The top edge of a curved window is hidden under the edge of the machine's roof. This part joins the two side strips of the window's frame there and holds the upper edge of the pane.

- The side strips are 538 mm apart, 1.5 mm thick and curved to a radius of 350 mm on their front face. The part sits flush between them.
- Along the curve, the roof's edge lies 14 mm below the part's middle and the strips end 11 mm above it.
- There is 3.5 mm of free height between the part's front face and the roof.
- The pane is 5 mm acrylic and lies against the part's back. It has 5.5 mm holes at x = −240, 0 and 240 from the middle, on the part's centreline, and must be able to slide as it warms.
- The pane weighs about 1.4 kg.
- One per machine, 120 machines a year.

Between the roof's edge and the ends of the side strips there are 25 mm along the curve. A strip 20 mm wide fits, starting 4 mm behind the roof's edge, so it stays out of sight.

It can be flat. Over 20 mm, a 350 mm radius departs from a flat by 10² / (2 × 350) = 0.14 mm, which disappears when the joints are ground. That saves rolling a piece 538 mm wide.

I laser-cut it from 1.5 mm 304, the thickness and material of the strips it is welded to.

Three 4.5 mm holes take M4 screws from the front. Low button heads, 2.2 mm high, leave 1.3 mm under the roof. The holes fit the screws closely, and the pane's own 5.5 mm holes give it room to slide.

The part in CadQuery (millimetres):

```python
"""Window head. The top rail, which lies under the hood's edge"""

import cadquery as cq

CLEAR = {3: 3.4, 4: 4.5, 5: 5.5, 6: 6.6, 8: 9, 10: 11}
SKIN = 1.5
WINDOW_W = 570
STILE = 16
WINDOW_STUDS_X = (-240, 0, 240)
HEAD_RAIL_W = 20

result = (
    cq.Workplane("XY")
    .rect(WINDOW_W - 2 * STILE, HEAD_RAIL_W)
    .extrude(SKIN)
    .pushPoints([(x, 0) for x in WINDOW_STUDS_X])
    .circle(CLEAR[4] / 2)
    .cutThruAll()
)
```
